I need the link that makes a toy dinosaur's legs swing in opposite directions. It turns about an upright axis in the body, about 15 degrees each way. Take the origin on that axis, level with the link's two ends. The body holds it in two plates, each with a 3.2 mm bore open to one side; their facing surfaces are at z = −29.1 and +5.6, and they are 1.6 mm thick.

To left and right, each leg has a lever with an upward fork. The slot is 4.6 mm wide and 3.6 mm thick, centred about 13 mm from the axis. The lever pivots 16 mm below the origin and rocks 12 degrees each way. The worst load comes when a child holds both feet and shoves the body with 30 N: 30 N on each end, both forward or both back. It runs dry or lightly greased, indoors. 100,000 a year.

The ends slide and tilt in their forks while the link turns, so they are 4.4 mm balls, 12.8 mm out, with 0.1 mm free on each side. Acetal slides well on plastic and is stiff enough, and moulding makes spindle, arm and balls in one shot.

Bare rods would fail: 30 N at 11 mm from the spindle's surface puts about 100 MPa into a round 3.2 mm arm. Both rods therefore get webs 2.2 mm thick and 6 mm wide, which stand fore and aft, along the load. At the crossing that leaves 30 × 12.8 / 13.2 = 29 MPa, under half of acetal's yield. The webs taper toward the ends, as the bending does.

Spindle and arm lie in one plane, so the mould parts there and the webs stand along its pull. The stubs are 3 mm, for 0.2 mm of play, with shoulders 34.5 mm apart between the plates.

CAD program (build123d, mm):

```python
"""Rocker. A cross: its spindle stands in the torso, its ball ends lie in the levers' forks."""

import math
from build123d import *

LEAD_IN = 0.3
HIP = (-9.5, 117.5)
LEVER_REACH = 16
ROCKER_HALF, ROCKER_BALL, ROCKER_STUB, ROCKER_SPAN = 12.8, 4.4, 3, (104.5, 139)
ROCKER_SPINDLE, ROCKER_ARM, ROCKER_WEB = 3.4, 3.2, (6, 2.2)  # webs stiffen both rods against a push on the two legs


def outline(corners, inset=0.0, y=0.0, flare=0.0):
    """A closed wire through anticlockwise corners (x, z, radius), set in by inset. flare: how much its plane moves toward -y with each mm of x."""
    points, bends = [Vector(c[0], y, c[1]) for c in corners], []
    for k, corner in enumerate(corners):
        a, b = (points[k] - points[k - 1]).normalized(), (points[(k + 1) % len(points)] - points[k]).normalized()
        turn = math.atan2(a.X * b.Z - a.Z * b.X, a.dot(b))
        inward = Vector(-a.Z - b.Z, 0, a.X + b.X).normalized()
        tip = points[k] + inward * (inset / math.cos(turn / 2))
        r = max(corner[2] - math.copysign(1, turn) * inset, 0.3) if len(corner) > 2 and corner[2] else 0
        run = r * abs(math.tan(turn / 2))
        arc = tip - a * run, tip + inward * math.copysign(r / math.cos(turn / 2) - r, turn), tip + b * run
        bends.append((*[point - Vector(0, flare * point.X, 0) for point in arc], r))
    edges = []
    for k, (start, middle, end, r) in enumerate(bends):
        edges.append(Edge.make_line(bends[k - 1][2], start))
        if r:
            edges.append(Edge.make_three_point_arc(start, middle, end))
    return Wire(edges)


def prism(corners, y0, y1, inset=0.0):
    return Solid.extrude(Face(outline(corners, inset, y0)), (0, y1 - y0, 0))


def section(points):
    """A face through points; a list of one point is the middle of an arc."""
    edges = []
    for k, point in enumerate(points):
        before, after = points[k - 1], points[(k + 1) % len(points)]
        if isinstance(point, list):
            edges.append(Edge.make_three_point_arc(before, point[0], after))
        elif not isinstance(after, list):
            edges.append(Edge.make_line(point, after))
    return Face(Wire(edges))


def turned(centre, profile):
    """A profile (radius, y) revolved about the y axis through centre."""
    return Solid.revolve(section(profile), 360, Axis.Y).moved(Location((centre[0], 0, centre[1]), (0, 37, 0)))


def upright(profile):
    """A profile (radius, z) revolved about z, with its seam on the +y side."""
    return Solid.revolve(section(profile), 360, Axis.Y).moved(Location(Plane((0, 0, 0), (0, 1, 0), (1, 0, 0))))


def plan(points, z0, z1):
    """An outline (x, y) drawn out along z."""
    return Solid.extrude(section([(x, y, z0) for x, y in points]), (0, 0, z1 - z0))


low, high = (z - HIP[1] - LEVER_REACH for z in ROCKER_SPAN)
stub, shaft, ball, rod, wide, thick = (d / 2 for d in (ROCKER_STUB, ROCKER_SPINDLE, ROCKER_BALL, ROCKER_ARM, *ROCKER_WEB))
throat = ROCKER_HALF - math.sqrt(ball * ball - rod * rod)
arm = [(0, -ROCKER_HALF - ball), [(ball, -ROCKER_HALF)], (rod, -throat), (rod, throat), [(ball, ROCKER_HALF)], (0, ROCKER_HALF + ball)]
end = lambda z, way: [(0, z - way * 2.5), (stub - LEAD_IN, z - way * 2.5), (stub, z - way * 2.2), (stub, z), (stub + 0.7, z + way * 0.1), (stub + 0.7, z + way), (shaft, z + way * 1.6)]
web = lambda a, b: [(-1, a), (1, a), (wide, a / 3), (wide, b / 3), (1, b), (-1, b), (-wide, b / 3), (-wide, a / 3)]
with BuildPart() as rocker:
    add(upright([*end(low, 1), *end(high, -1)[::-1]]))
    add(turned((0, 0), arm))
    add([prism(web(low + 2, high - 0.5), -thick, thick), plan(web(-throat, throat), -thick, thick)])

result = rocker.part
```
